- Covers the screws and lines at the back of a robot arm's shoulder hub. Workshop staff open it to part the joint.
- All heights are from the flat ledge on which it sits; angles are from the direction of the elbow.
- Recess 78 mm in diameter, opening in the ledge 72 mm.
- On the ledge lies a foam gasket, 72 to 75.2 mm in diameter and 1.5 mm thick, to be squeezed to 1 mm.
- An aluminium web lies 9 mm below the ledge, 7 mm thick, with three M3 threads on a 62.5 mm circle at 60°, 180° and 300°.
- Lines cross the middle and rise to 0.5 mm above the ledge.
- The arm's skin, supplied as a surface, is 6 mm above the ledge in the middle and 3 to 5 mm at the edge. The cap continues it.
- Knocks in rough use; splash water (IP54).
- 150 needed yearly.

Knocks and a gasket that needs pressing call for screws, and the threads lie deep in the web. So three posts of 7.5 mm reach down to it. Each is counterbored by 5.8 mm from outside, to 4.5 mm below the ledge. An M3 × 10 screw then passes 4.5 mm of post and grips 5.5 mm of the web. Its head needs a sealing ring, since the hole opens to the outside.

A rim 0.9 mm wide and 1 mm high stands on the ledge outside the gasket. It stops the cap at the right squeeze, however hard the screws are turned.

The inside is hollowed to about 2.6 mm above the ledge, 2 mm clear of the lines, and leaves a roof of 3 mm or a little more.

Posts, rim and curved face come out of one print in PA12 powder without a tool. Paint matches the arm.

The model, in FreeCAD:

```python
"""Lower rear cap, in the upper arm's axes: the shoulder turns about y, the elbow lies toward +z, and the ledge is at y = 77 and faces +y."""

import math
import FreeCAD as App
import Part
from FreeCAD import Vector

UPPER_L = 408
HUB_SEAM = 5  # where the module's flange seats
SEAM = 0.8  # gap between two links
HUB_R = 58
UPPER_ROWS = [(18, 0, 59, 0, 46, 83, 2, 3.5), (70, -20, 56, -26, 46, 80, 3.6, 3), (130, -43, 56, -27, 46, 69, 3.6, 3),
              (UPPER_L / 2, -47, 53, -26, 46, 67, 3.6, 3)]  # mirrored about the middle
UPPER_FACET, UPPER_FACET_TURN = [(0, 34), (58, 32), (110, 8), (200, -64)], 14
DRAFT = 0.028  # slope of flat sides away from the parting
RIDGE, THROAT, EASE = 13, 18, 24  # how far the rounding reaches at a facet's ridge, at a barrel's root, and along a link
GASKET_FITTED = 1
LEDGE_W = 3
COVER_GAP = 0.4
COVER_RIM = 0.9
POST_D = 7.5
CLEAR = {2: 2.4, 2.5: 2.9, 3: 3.4, 4: 4.5}
MOUNT = 56
WEB = 7
LEDGE_Y, RADIUS = 77, 39


def circle(diameter, count, first=0):
    return [(diameter / 2 * math.cos(a), diameter / 2 * math.sin(a)) for a in (math.radians(first + 360 * k / count) for k in range(count))]


def blend(a, b, reach):
    """Two bodies as one, with a fillet between them."""
    near = max(reach - abs(a - b), 0)
    return min(a, b) - (near**3 / (6 * reach**2) if near else 0)


def trim(a, b, reach):
    """What two bodies share, with a rounded ridge."""
    return -blend(-a, -b, reach)


def along(rows, z):
    """The row at z: straight from one row to the next, eased at each."""
    values, slopes = rows[0][1:], [0] * len(rows[0][1:])
    for row, after in zip(rows, [*rows[1:], None]):
        if z < row[0] - EASE:
            break
        past = trim(z - row[0], 0, EASE)
        turned = [(b - a) / (after[0] - row[0]) for a, b in zip(row[1:], after[1:])] if after else [0] * len(slopes)
        values, slopes = [v + (new - old) * past for v, new, old in zip(values, turned, slopes)], turned
    return values


def draft(off):
    return DRAFT * (math.hypot(off, 2) - 2)


def limb(rows, x, y, z):
    """A body through its rows; behind the hub's axis it ends as a round puck."""
    middle, half, front, widest, back, full_front, full_back = along(rows, max(z, 0))
    deep, n = (widest - front, full_front) if y < widest else (back - widest, full_back)
    u = (math.hypot(x - middle, min(z, 0)) + draft(y - widest)) / half + 1e-6
    v = abs(y - widest) / deep
    size = (u**n + v**n) ** (1 / n)
    return (size - 1) / math.hypot((u / size) ** (n - 1) / half, (v / size) ** (n - 1) / deep)


def facet(line, y, z):
    """All that lies in front of a side view's line."""
    here, ahead = along(line, z)[0], along(line, z + 1)[0]
    return (y - here) / math.hypot(1, ahead - here)


def with_barrel(body, rows, x, y, z, radius, seam):
    """The body with a barrel that runs from the puck's widest line out to the seam."""
    out, t = math.hypot(x, z), min((y - rows[0][4]) / (seam - rows[0][4]), 1)
    across, beyond = out - rows[0][2] - (radius - rows[0][2]) * max(t, 0) + 8, -t * abs(seam - rows[0][4])
    barrel = math.hypot(max(across, 0), max(beyond, 0)) + min(max(across, beyond), 0) - 8
    return blend(body, barrel, (2 + THROAT * max(z / (out + 1e-6), 0) ** 2) * (1 - max(t, 0) ** 3) * min(out / radius, 1))


def upper_arm_shape(x, y, z):
    z, turn = min(z, UPPER_L - z), math.radians(UPPER_FACET_TURN)
    rows = [*UPPER_ROWS, (UPPER_L - UPPER_ROWS[-2][0], *UPPER_ROWS[-2][1:])]
    body = trim(limb(rows, x, y, z), -facet(UPPER_FACET, y, z * math.cos(turn) - x * math.sin(turn)), RIDGE)
    return with_barrel(body, rows, x, y, z, HUB_R, HUB_SEAM + SEAM)


def stations(seam, throat, end, fan, step):
    """Section planes as (y, z, angle): they fan round the throat from the hub's seam, then run along the link."""
    count = round((end - throat) / step)
    past = [trim(k - fan, 0, 6) for k in range(fan + count + 1)]
    return [(seam, throat + (end - throat) * on / count, -90 + 90 * (k - on) / fan) for k, on in enumerate(past)]


HALF_ARM = stations(HUB_SEAM + SEAM, HUB_R + 8, UPPER_L / 2, 28, 8)


def reach_out(start, way, far=40.0):
    """How far it is from a point inside to the skin."""
    low, high = 0, 400
    outside = lambda t: upper_arm_shape(*(p + t * w for p, w in zip(start, way)))
    for _ in range(40):
        if abs(off := outside(far)) < 1e-4:
            break
        low, high = (far, high) if off < 0 else (low, far)
        slope = (outside(far + 0.01) - off) / 0.01
        far = far - off / slope if slope > 0.05 and low < far - off / slope < high else min((low + high) / 2, low + 20)
    return far


def spline(points, slopes):
    """A cubic through evenly timed points, with the first and last slopes as given."""
    last = len(points) - 1
    slopes = list(slopes)
    for _ in range(30):  # settles the inner slopes until the curvature is continuous
        for k in range(1, last):
            slopes[k] = ((points[k + 1] - points[k - 1]) * 3 - slopes[k - 1] - slopes[k + 1]) * 0.25
    after = [p + s * (1 / 3) for p, s in zip(points, slopes)]
    before = [p - s * (1 / 3) for p, s in zip(points, slopes)]
    poles = [points[0], after[0], *[after[k] * 2 - before[k + 1] for k in range(1, last)], before[last], points[last]]
    curve = Part.BSplineCurve()
    curve.buildFromPolesMultsKnots(poles, [4] + [1] * (last - 1) + [4], [float(k) for k in range(last + 1)], False, 3)
    return curve.toShape()


def skin_section(y, z, angle, count=48):
    way = (0, math.cos(math.radians(angle)), math.sin(math.radians(angle)))
    middle = min(((x, y + s * way[1], z + s * way[2]) for s in range(-90 if abs(way[2]) < 0.05 else 10, 150, 10) for x in (0, -30)),
                 key=lambda p: upper_arm_shape(*p))
    halves, points, far = {}, [], 40.0
    for axis in ((1, 0, 0), way) * 3:
        a, b = (reach_out(middle, [side * w for w in axis]) for side in (1, -1))
        middle, halves[axis] = [m + (a - b) / 2 * w for m, w in zip(middle, axis)], (a + b) / 2
    for v, u in circle(2, count):
        ray = Vector(halves[1, 0, 0] * u, *(halves[way] * v * w for w in way[1:]))
        ray.normalize()
        far = reach_out(middle, (ray.x, ray.y, ray.z), far)
        points.append(Vector(*middle) + ray * far)
    run = lambda i: (points[(i + 1) % count] - points[i - 1]) * (2 / 3) - (points[(i + 2) % count] - points[i - 2]) * (1 / 12)
    part = count // 4
    return Part.Wire([spline((points + points[:1])[i:i + part + 1], [run((i + k) % count) for k in range(part + 1)])
                      for i in range(0, count, part)])


def skin():
    """The upper arm's outer body."""
    planes = HALF_ARM + [(y, UPPER_L - z, -angle) for y, z, angle in HALF_ARM[-2::-1]]
    return Part.makeLoft([skin_section(*plane) for plane in planes], True, False, False, 8)


FACE_Y = HUB_SEAM + MOUNT  # the shoulder module's face, from which the pins are measured toward -y


def pins(spots, d, low, high):
    return [Part.makeCylinder(d / 2, high - low, Vector(-y, FACE_Y - low, x), Vector(0, -1, 0)) for x, y in spots]


def cap_posts(radius):
    return circle(2 * (radius - LEDGE_W) - POST_D - 2, 3, 60)


def cover_prism(grow, low, high=20):
    return Part.makeCylinder(RADIUS + grow, high - low, Vector(0, LEDGE_Y + low, 0), Vector(0, 1, 0))


CAP_SCREW = (3, 10)
CAP_SCREW_Z = -1.5 - CAP_SCREW[1]  # from the web's face to under a rear cap's screw heads; their tips stay inside the web

height = reach_out((0, LEDGE_Y - 8, RADIUS * 0.6), (0, 1, 0), 12) - 8  # of the skin over the seat
flat, hollow = max(height - 3, 1.2), 2 * (RADIUS - LEDGE_W - 2)

part = skin().common(cover_prism(-COVER_GAP, 0))
part = part.cut(Part.makeCone(hollow / 2, RADIUS * 1.1 / 2, flat - GASKET_FITTED, Vector(0, LEDGE_Y + GASKET_FITTED, 0), Vector(0, 1, 0)))
part = part.cut(cover_prism(-COVER_GAP - COVER_RIM, -1, GASKET_FITTED))  # the rim seats on the ledge, round the gasket

top = FACE_Y - LEDGE_Y - GASKET_FITTED - 1.5
posts = cap_posts(RADIUS)
part = part.multiFuse(pins(posts, POST_D, top, -WEB)).removeSplitter()
for hole in [*pins(posts, CLEAR[3], top, 0), *pins(posts, 5.8, top - 10, CAP_SCREW_Z)]:
    part = part.cut(hole)

result = part.removeSplitter()
Part.show(result)
```
